Two cable sockets behind the rear panel of a battery pack need a carrier that isn't levered off when a plug is pushed home with 70 N along x 52. In mm, x from the centre plane, y from the pack's face, z from the table: each socket is 16 thick, 36.5 high and 48 long, ends at y 399.5, and lies with one flat side at x 60, at z 102 or 48, with M3 screws through it at y 378.5 and 359.5. The panel's inner face is at y 398.5 and has M4 clearance holes at x 51, z 21, 75 and 129; the case's side is at x 68, and a sleeved lead needs tying near y 312, z 75. 3,000 are made each year for dry rooms.

The push must go into the panel without a lever. The sockets lie against an upright plate at x 60 to 62, and three fingers turn from it across the panel, above, between and below them. Their screws sit at x 51, only 1 mm off the plugs' line, so the screws are pulled nearly straight.

The plate is 2 mm galvanised sheet, laser cut. One bend turns all three fingers, each 16 mm wide and 18 mm long. Seven clinch nuts, four M3 for the sockets and three M4 for the panel, mean that no loose nut is held in the narrow space beside the case.

The plate steps down in height away from the panel: 124 mm at the fingers, 92 mm over the rest of the sockets' length. A slim arm, 18 mm high, runs forward to y 300.5. It has two 5.4 mm holes 10 mm apart, so a tie can pass round the bar between them. Loaded inside corners are R2, free ones R3.

CAD program (OpenSCAD, mm):

```openscad
// Socket bracket. Carries both sockets on three fingers, screwed in line with the plugs; the lower plus lead is tied to its arm.

$fn = 96;

DEPTH = 400;
CORNER_R = 3;  // free corners that hands and leads meet
NOTCH_R = 2;  // inside corners that carry load
CLINCH_HOLE_3 = 4.2;
CLINCH_HOLE_4 = 5.4;
REAR_T = 1.5;
REAR_Y = DEPTH - REAR_T;  // inner face of the rear panel
PORT_X = 52;  // middle of the sockets, and the line of the plugs' push
SOCKET_L = 48;
SOCKET_T = 16;
SOCKET_HOLES = [21, 40];
SOCKET_ZS = [102, 48];  // to the UPS, to the next pack
SOCKET_Y = DEPTH - 0.5;
BRACKET_X = PORT_X + SOCKET_T / 2;
BRACKET_Y = SOCKET_Y - SOCKET_L;
BRACKET_Z = (SOCKET_ZS[0] + SOCKET_ZS[1]) / 2;
BRACKET_H = 92;
FINGER_W = 16;
FINGER_PITCH = SOCKET_ZS[0] - SOCKET_ZS[1];
SPINE_W = 28;
MOUNT_T = 2;  // thickness of the sheet, which takes the push on a plug
MOUNT_R = 2;
MOUNT_RELIEF = 6.5;
FINGER_L = 18;
FINGER_SCREW_IN = 11;
FINGER_ZS = [for (n = [-1, 0, 1]) BRACKET_Z + n * FINGER_PITCH];
ARM_L = 51;  // the bracket's tie arm
ARM_H = 18;
ARM_TIE_IN = 12;
TIE_HOLE = 5.4;  // a tie passes round the bar between two holes
TIE_PITCH = 10;
ARM_TIE_Y = BRACKET_Y - ARM_L + ARM_TIE_IN;
BRACKET_STEPS = [
    [REAR_Y - SPINE_W, 2 * FINGER_PITCH + FINGER_W],
    [BRACKET_Y, BRACKET_H],
    [BRACKET_Y - ARM_L, ARM_H]
];
SIDES = [-1, 1];
EPS = 0.1;

back = BRACKET_X + MOUNT_T;
edge = REAR_Y - MOUNT_RELIEF;

function arc(centre, r, from, to, steps = 24) =
    [for (i = [0:steps])
        let (a = from + (to - from) * i / steps)
        centre + r * [cos(a), sin(a)]];

// The section of the bent sheet, seen from above.
module folded() {
    start = BRACKET_Y - ARM_L - 1;
    bend = [BRACKET_X - MOUNT_R, REAR_Y - MOUNT_T - MOUNT_R];
    polygon(concat(
        [[back, start]],
        arc(bend, MOUNT_R + MOUNT_T, 0, 90),
        [[back - FINGER_L, REAR_Y], [back - FINGER_L, REAR_Y - MOUNT_T]],
        arc(bend, MOUNT_R, 90, 0),
        [[BRACKET_X, start]]
    ));
}

// The bracket from the side, y by z; its fingers run on past the bend.
module outline() {
    offset(r = CORNER_R) offset(delta = -CORNER_R)
    offset(r = -NOTCH_R) offset(delta = NOTCH_R) {
        for (step = BRACKET_STEPS)
            translate([step[0], BRACKET_Z - step[1] / 2])
                square([edge - step[0], step[1]]);
        for (z = FINGER_ZS)
            translate([edge - 1, z - FINGER_W / 2])
                square([MOUNT_RELIEF + 2 * CORNER_R + 1, FINGER_W]);
    }
}

// What is cut off the free corners of a finger, x by z.
module finger_corners() {
    for (s = SIDES)
        translate([back - FINGER_L, s * FINGER_W / 2])
            difference() {
                translate([-EPS, s > 0 ? -CORNER_R : -EPS])
                    square(CORNER_R + EPS);
                translate([CORNER_R, -s * CORNER_R])
                    circle(CORNER_R);
            }
}

// A round hole through the upright sheet.
module side_hole(y, z, d) {
    translate([BRACKET_X - 1, y, z])
        rotate([0, 90, 0])
            cylinder(d = d, h = MOUNT_T + 2);
}

difference() {
    intersection() {
        translate([0, 0, BRACKET_Z - BRACKET_STEPS[0][1] / 2 - 1])
            linear_extrude(BRACKET_STEPS[0][1] + 2)
                folded();
        translate([back - FINGER_L - 1, 0, 0])
            rotate([90, 0, 90])
                linear_extrude(FINGER_L + 2)
                    outline();
    }

    for (z = FINGER_ZS) {
        translate([0, REAR_Y + 1, z])
            rotate([90, 0, 0])
                linear_extrude(MOUNT_T + 2)
                    finger_corners();
        // clinch nuts of the finger screws
        translate([back - FINGER_SCREW_IN, REAR_Y + 1, z])
            rotate([90, 0, 0])
                cylinder(d = CLINCH_HOLE_4, h = MOUNT_T + 2);
    }

    // tie holes
    for (s = SIDES)
        side_hole(ARM_TIE_Y + s * TIE_PITCH / 2, BRACKET_Z, TIE_HOLE);

    // clinch nuts of the socket screws
    for (z = SOCKET_ZS, y = SOCKET_HOLES)
        side_hole(SOCKET_Y - y, z, CLINCH_HOLE_3);
}
```
